We need the middle gear of a small reduction drive that moves a window cleaning robot's track. It turns freely on a fixed 3 mm steel pin. Depths run from the flat frame that closes the gear case.
- Driving pinion: module 0.7, 12 teeth, profile shift +0.3, axis 14.0 mm from the pin, depth 6.7 to 13.9 mm.
- Driven gear: module 0.8, 30 teeth, shift -0.3, axis 16.8 mm from the pin, depth 0.3 to 6.5 mm.
- The required ratios are 28:12 in and 12:30 out, both at 20° pressure angle.
- A boss on the case ends at depth 11.7 mm, and the room round the pin is 22.2 mm across.

It runs greased at 125 rpm. A stalled track puts 0.24 N m through it. Two go into each robot, so 80,000 a year.

Wheel and pinion are one acetal moulding, so no joint between them has to carry the torque, and acetal runs on a steel pin without a bush. The 3.12 mm bore leaves 0.12 mm of play.

The wheel has 28 teeth of module 0.7 and is 4.2 mm wide. It lies at depth 7.3 to 11.5 mm, 0.8 mm clear of the driven gear. The pinion has 12 teeth of module 0.8 and fills the rest of the 11.2 mm length. Twelve teeth would be undercut without a shift of 0.3. The wheel takes -0.3 to suit its own pinion, so both centre distances stay standard.

At stall the pinion's teeth carry 0.24 N m / 4.8 mm = 50 N. Over 6.2 mm of shared width, with a form factor of about 0.31, that is about 32 MPa. The wheel's teeth carry 0.24 N m / 9.8 mm = 24.5 N over 4.2 mm, and with a form factor of about 0.26 they also reach about 32 MPa. This holds only for teeth with generated, rounded roots. Sharp corners on narrower teeth would put the pinion's teeth at about 46 MPa and the wheel's at about 49 MPa, before the corners concentrate it. So the roots of both are drawn as a standard 20° rack with a tip radius of 0.38 module cuts them: 0.30 mm for the pinion and 0.27 mm for the wheel. The wheel is cored 2.2 mm deep from its back, which leaves a 2 mm web and evens out the shrinkage.

CAD program (CadQuery, mm):

```python
"""Cluster gear. z = 0 is the wheel's back, at depth 11.5 mm, and z rises toward the frame."""

from math import acos, atan2, cos, hypot, pi, radians, sin, tan
import cadquery as cq

FIRST_M = 0.7
FIRST_TEETH = 28
LAST_M = 0.8
PINION_TEETH = 12
SHIFT = 0.3
RACK_TIP_R = 0.38  # in modules: the rounded tip of the rack that shapes the roots
CLUSTER_W = 4.2
CLUSTER_L = 11.2
PIN_D = 3


def gear_outline(module, teeth, shift, z, backlash=0.1):
    """Involute teeth of 20 degrees, one of them on +x, with roots as a standard rack cuts them."""
    pitch = module * teeth / 2
    base, tip, corner = pitch * cos(radians(20)), pitch + module * (1 + shift), module * RACK_TIP_R
    # the centre of the rack's rounded corner: its depth inside the pitch line, and its distance from the middle of the gap
    deep = module * (1.25 - shift) - corner
    aside = (module * pi / 2 + backlash) / 2 - (1.25 * module - corner) * tan(radians(20)) - corner / cos(radians(20))

    def involute(r):
        a = acos(min(base / r, 1))
        return tan(a) - a

    def half(r):
        """Half the tooth's angle at radius r."""
        thick = module * (pi / 2 + 2 * shift * tan(radians(20))) - backlash
        return thick / 2 / pitch + involute(pitch) - involute(r)

    def root(part):
        """Radius and angle of a point on the root's fillet, from part = 0 at its foot to 1 where the involute starts."""
        roll = part * deep / tan(radians(20))
        reach = 1 + corner / hypot(deep, roll)
        x, y = pitch - deep * reach, -roll * reach
        return hypot(x, y), atan2(y, x) + pi / teeth + (roll - aside) / pitch

    start = root(1)[0]
    fillet = [root(k / 6) for k in range(7)]
    flank = [(r, half(r)) for r in (start + (tip - start) * f for f in (0, 0.45, 1))]

    outline = cq.Workplane("XY", origin=(0, 0, z))
    for k in range(teeth):
        middle = 2 * pi * k / teeth

        def place(points, side):
            return [(r * cos(middle + side * a), r * sin(middle + side * a)) for r, a in points]

        root_in, flank_in = place(fillet, -1), place(flank, -1)
        root_out, flank_out = place(fillet, 1), place(flank, 1)
        outline = outline.lineTo(*root_in[0]) if k else outline.moveTo(*root_in[0])
        outline = (
            outline.spline(root_in[1:], includeCurrent=True)
            .threePointArc(flank_in[1], flank_in[2])
            .lineTo(*flank_out[2])
            .threePointArc(flank_out[1], flank_out[0])
            .spline(root_out[-2::-1], includeCurrent=True)
        )
    return outline.close()


wheel_w = CLUSTER_W
length = CLUSTER_L
hollow = 14

wheel = gear_outline(FIRST_M, FIRST_TEETH, -SHIFT, 0).extrude(wheel_w)
pinion = gear_outline(LAST_M, PINION_TEETH, SHIFT, wheel_w).extrude(length - wheel_w)
recess = cq.Workplane("XY").circle(hollow / 2).circle((PIN_D + 3) / 2).extrude(wheel_w - 2)
bore = cq.Workplane("XY").circle((PIN_D + 0.12) / 2).extrude(length)

result = wheel.union(pinion).cut(recess).cut(bore)
```
